Shutters over a spacecraft's radiator turn 90° to hide or expose it. This piece is one wing of a shutter; two share an axle, which a weak thermal spring turns. Distances run outward from the axle's middle.

- Axle: 4.8 mm wide, with a flat from 15 to 27 mm, set so that a 0.76 mm sheet lies centred on the axis.
- Outer bearing: a dry bush of 3 mm bore, from 194.25 to 197.25 mm.
- Neighbouring axes lie 36 mm apart, and 24 mm above the radiator.
- Shut, it must cover nearly all of its strip and radiate little heat itself.
- The spring gives about 1 N mm over its whole range, and must also turn the shutter on the ground.
- 264 a year.

With only 1 N mm to turn it, the wing must be light and balanced. A flat strip of 0.76 mm 5052-H32, symmetrical about its axis, weighs about 12 g, and gravity gives it no turning moment on the ground.

It is 34 mm wide on a 36 mm pitch, so shut neighbours leave 2 mm between them. Open, its edge stays 7 mm above the radiator. It starts at 15 mm, where 12 mm of it is bonded to the axle's flat, and ends at 193.75 mm, which leaves 0.5 mm of end play before the bush.

The pivot is cut from the same sheet: a tab 2.6 mm wide that reaches to 199 mm. Its diagonal is 2.71 mm, so it turns freely in the 3 mm bush without a separate pin. The laser cuts the whole outline, and polishing keeps the heat that it radiates low.

The part in build123d (millimetres):

```python
"""Louvre blade."""

from build123d import *

BLADE_W = 34
BLADE_T = 0.76
BLADE_GAP = 30
BLADE_PIVOT = 2.6
BUSH_FLANGE = 0.75
RAIL_X = 195


def both_sides(points):
    return [*points, *[(x, -y, *z) for x, y, *z in points[::-1]]]


def outline(corners, radius=0, mode=Mode.ADD):
    """Adds a polygon with rounded corners to the sketch."""
    with BuildSketch(mode=Mode.PRIVATE) as shape:
        area = sum(a[0] * b[1] - b[0] * a[1] for a, b in zip(corners, corners[1:] + corners[:1]))
        Polygon(*(corners if area > 0 else corners[::-1]), align=None)
        if radius:
            fillet(shape.vertices(), radius)
    add(shape.sketch, mode=mode)


root, end, tip, half, pivot = BLADE_GAP / 2, RAIL_X - BUSH_FLANGE - 0.5, RAIL_X + 4, BLADE_W / 2, BLADE_PIVOT / 2
with BuildPart() as blade:
    with BuildSketch():
        outline(both_sides([(root, -half), (end, -half), (end, -pivot), (tip, -pivot)]))
    extrude(amount=BLADE_T / 2, both=True)

result = blade.part
```
